Cover the circuit board behind a gripper's small motor, and cool its two driver chips, which feed 1.7 A peak a phase. There is no fan. Positions are from the motor's axis, heights from the board's outer face, which is level with the frame this part sits on.

- Frame: 42.3 mm square with 4.2 mm corners and 1.55 mm walls. The motor has M3 threads on 31 mm square, 10 mm below.
- Chips: at (−4.3, −8) and (3.1, −8), 1.6 mm high, under a soft pad 1.5 mm thick.
- Address switch: at (−14, 0), 9.8 x 14.9 mm, 7 mm high. Users set it with the unit closed.
- Bus socket: at (12.5, 0), 7.4 x 9.6 mm, 9.9 mm high. Its plug's latch reaches x = 17.9 and is pressed by finger.
- Dry indoor air, IP20, rough handling.
- 500 a year.

Cooling without a fan wants metal close to the chips and plenty of surface, so the lid is 6061, milled from plate in two set-ups and anodised black.

The inside is 2.7 mm deep. Chip and pad stand 3.1 mm, so closing the lid squeezes the pad by 0.4 mm and makes contact. The 4 mm plate keeps 1.3 mm above the room.

Outside stand 88 studs, 2 mm square and 3.5 mm high. They add about 88 x 4 x 2 x 3.5 = 2,460 mm² to a face of roughly 1,470. At 3.5 mm pitch the 1.5 mm gaps suit a small end mill.

Two windows, 11 x 15.5 and 10.8 x 10.6 mm, let the switch and socket through. The socket's window is set 1 mm outward for the latch, and no studs stand between either window and the edge, so a finger can get in. The four screw heads are sunk 2 mm, below the stud tops.

CAD program (CadQuery, mm):

```python
"""Grip driver lid."""

from math import copysign, hypot
import cadquery as cq

MOUTH = 0.2
# NEMA 17: M3 on a 31 square
W, CORNER = 42.3, 4.2
LID, LID_SEAT = 4, 2
WAYS, SWITCH_X = 5, -14
HOLES = [(x, y) for x in (-15.5, 15.5) for y in (-15.5, 15.5)]
SOCKET_X = 12.5
MOTOR_EDGE_R = 0.8
TIE_HOLE = 3.2
FRAME_WALL, FRAME_ARM, FRAME_R = 1.55, 24, 2.5
LID_ROOM, LID_HEAD_BORE, LID_WINDOW_R = 2.7, 6, 1.1
STUD_W, STUD_H, STUD_PITCH, STUD_BEVEL = 2, 3.5, 3.5, 0.4
SWITCH_W = 9.8
SWITCH_PITCH = 2.54
SWITCH_ENDS = 2.2
BUS_SOCKET = (7.4, 9.6, 9.9)


def rounded_box(width, height, depth, radius):
    return cq.Workplane("XY").box(width, height, depth, centered=(True, True, False)).edges("|Z").fillet(radius)


def cross(span, arm, depth, inner_r, outer_r):
    return (
        rounded_box(span, arm, depth, outer_r)
        .union(rounded_box(arm, span, depth, outer_r))
        .edges("|Z")
        .filter(lambda e: abs(abs(e.Center().x) - abs(e.Center().y)) < 0.01)
        .fillet(inner_r)
    )


def switch_length():
    return WAYS * SWITCH_PITCH + SWITCH_ENDS


def lid_windows():
    """Centre x, width and height of the windows for the address switch and for the bus sockets with their latches."""
    return [(SWITCH_X, SWITCH_W + 1.2, switch_length() + 0.6), (SOCKET_X + 1, BUS_SOCKET[0] + 3.4, BUS_SOCKET[1] + 1)]


def stud_grid():
    count = int(W // STUD_PITCH)
    return [(k - (count - 1) / 2) * STUD_PITCH for k in range(count)]


def studs():
    """The cooling studs stand wherever a corner or screw leaves room, but not in a window or between it and the lid's edge."""
    corner = FRAME_ARM / 2 + 1
    return [(x, y) for y in stud_grid() for x in stud_grid()
            if min(abs(x), abs(y)) < corner
            and all(hypot(x - u, y - v) > LID_HEAD_BORE / 2 + 0.75 * STUD_W for u, v in HOLES)
            and all((u - x) * copysign(1, u) > (w + STUD_W) / 2 - 0.01 or abs(y) > (h + STUD_W) / 2 - 0.01 for u, w, h in lid_windows())]


part = (
    cq.Workplane("XY")
    .box(W, W, LID, centered=(True, True, False))
    .edges("|Z").chamfer(CORNER)
    .edges("|Z").fillet(MOTOR_EDGE_R)
    .faces("<Z").edges().chamfer(MOUTH)
    .cut(cross(W - 2 * FRAME_WALL, FRAME_ARM, LID_ROOM, FRAME_R, FRAME_R))
)

for x, width, height in lid_windows():
    part = part.cut(rounded_box(width, height, LID, LID_WINDOW_R).translate((x, 0, 0)))

part = (
    part.faces(">Z").workplane(origin=(0, 0, 0))
    .pushPoints(HOLES)
    .cboreHole(TIE_HOLE, LID_HEAD_BORE, LID - LID_SEAT)
)

cooling = (
    cq.Workplane("XY", origin=(0, 0, LID))
    .pushPoints(studs())
    .rect(STUD_W, STUD_W)
    .extrude(STUD_H)
    .faces(">Z").edges().chamfer(STUD_BEVEL)
)

result = part.union(cooling)
```
